Dirty water and air enter a floor scrubber's recovery tank through its side wall. The hose runs level along that wall, so the flow has to turn a right angle.

- Datum: the wall's outer face, at the centre of the hole.
- A rubber grommet in the hole fits a 31.75 mm pipe. Its lip is 44 mm wide and 2 mm thick outside; inside it ends 8.5 mm behind the face.
- A debris basket stands 80 mm inside the face, with a 44 mm hole in line with the pipe, and must lift out freely. The water should reach it in a jet.
- The hose is for 1 1/4 inch pipe, 38 mm outside, fixed by a 7 mm clamp.
- A housing wall stands 50 mm outside the face.
- Flow 13.5 L/s of air with water, at up to 12 kPa below the room's pressure.
- 300 a year, in contact with detergent.

A right-angled pipe with an undercut would need crossing cores in a mould. At 300 a year I sinter it from PA12 powder, which needs no tool.

The inner pipe reaches 77 mm into the tank and stops 3 mm short of the basket, so the basket lifts out past it. A 0.8 mm barb lies 1 mm behind the grommet, and a 44 mm collar lands on the grommet's lip; between them the pipe cannot slip more than 1 mm.

The outer leg runs 26 mm from the wall. With the 38 mm hose on it, that leaves 7 mm to the tank and 5 mm to the housing. It is 52 mm long, measured from the inner pipe's axis, which gives the hose some 28 mm of grip and room for the clamp.

The bore is 27 mm in the pipe and 26 mm in the leg, where the air runs at 0.0135 / 0.00053 = 25 m/s. Walls are 2.4 and 2.9 mm.

The model, in FreeCAD:

```python
"""Inlet elbow."""

import FreeCAD as App
import Part
from FreeCAD import Vector

PIPE_D = 31.75
PIPE_BORE = 27
GROMMET_D = 38
ELBOW_OUT, ELBOW_IN, ELBOW_LEG = 26, (77, 14), 52


def turned(corners):
    """Revolves a profile (radius, z) about z."""
    points = [Vector(r, 0, z) for r, z in corners]
    face = Part.Face(Part.makePolygon(points + points[:1]))
    return face.revolve(Vector(0, 0, 0), Vector(0, 0, 1), 360)


def rod(diameter, z0, z1):
    return Part.makeCylinder(diameter / 2, abs(z1 - z0), Vector(0, 0, min(z0, z1)))


reach = ELBOW_IN[0]

leg, top = Vector(0, 0, ELBOW_OUT), ELBOW_OUT + PIPE_D / 2 + 2
barb = [(PIPE_D / 2, -12.5), (PIPE_D / 2 + 0.8, -9.5), (PIPE_D / 2, -9.5)]  # behind the grommet
part = turned([
    (0, -reach),
    (PIPE_D / 2 - 1, -reach),
    (PIPE_D / 2, 1 - reach),
    *barb,
    (PIPE_D / 2, 2),
    (GROMMET_D / 2 + 3, 2),
    (GROMMET_D / 2 + 3, 5),
    (PIPE_D / 2 + 2, 5),
    (PIPE_D / 2 + 2, top),
    (0, top),
])

pipe = Part.makeCylinder(PIPE_D / 2, ELBOW_LEG, leg, Vector(1, 0, 0))
pipe = pipe.makeChamfer(1, [e for e in pipe.Edges if e.CenterOfMass.x > ELBOW_LEG - 0.01])
part = part.fuse(pipe).removeSplitter()

part = part.cut(rod(PIPE_BORE, -reach, top - 4))
part = part.cut(Part.makeCylinder(PIPE_BORE / 2 - 0.5, ELBOW_LEG, leg, Vector(1, 0, 0)))

result = part.removeSplitter()
Part.show(result)
```
